- Closes the top of a small lift tower: it joins two guide rods, stops the lift arm at the top of its travel and carries the lift's home sensor.
- Datum: midway between the rods, on their upper ends; y points back.
- Rods: 8 mm across, 38 mm apart, each with an M4 thread in its end. Their lower ends are already held in bores.
- Sensor: inductive, flat case 8 mm wide, hanging on an M3 screw at y = 45 with a 4 mm spacer above it. The case runs back to y = 50.
- Lift arm: comes up flat against the underside. Its motor is set to 0.037 N m on a screw of 1 mm lead, which stands at y = 20.
- A sliding cover passes 10.5 mm above the rods' ends.
- Dry room air, 10 to 40 °C.
- 500 a year.

Three jobs at one height fit a flat plate with a tongue: a bar of 52 x 16 mm across the rods, and a 14 mm wide arm that runs back to the sensor.

The hardest load comes when the lift is driven against its stop. Without friction the screw would push with 2π x 37/1 = 230 N. Midway between the rods, that bends the bar with 230 x 38/4/(16 x 4.76²/6) = 36 MPa. As the screw stands 20 mm behind them, it also twists it with 230 x 20/2/(0.27 x 16 x 4.76²) = 23 MPa. Mild steel S235 yields at 235 MPa.

The 4.76 mm thickness also gives the sensor's M3 screw nine turns of thread, so it needs no nut on top. With the rods' screw heads, the plate rises about 7 mm and stays 3.5 mm under the cover.

The rod holes are 4.5 mm for M4 screws. The rods can stand where their lower bores put them, and the plate doesn't force them together or apart.

The outline is laser-cut with 4 mm corners, then the holes are drilled and tapped. In dry room air a black finish is enough.

The model, in OpenSCAD:

```openscad
// Tie plate.

$fn = 96;

PLATE = 4.76;
ROD_X = [-19, 19];
Z_HOME = 45;
CORNER = 4;
eps = 0.01;

// Round holes that run up from the points.
module holes(points, d, depth) {
    for (p = points)
        translate([p[0], p[1], p[2] - eps])
            cylinder(d = d, h = depth + 2 * eps);
}

// Outline with its inner and outer corners rounded.
module plan() {
    offset(r = CORNER)
        offset(r = -2 * CORNER)
            offset(delta = CORNER)
                polygon([
                    [-26, -8], [26, -8], [26, 8], [7, 20],
                    [7, Z_HOME + 7], [-7, Z_HOME + 7], [-7, 20], [-26, 8]
                ]);
}

difference() {
    linear_extrude(height = PLATE) plan();
    holes([for (x = ROD_X) [x, 0, 0]], 4.5, PLATE);
    holes([[0, Z_HOME, 0]], 3, PLATE);
}
```
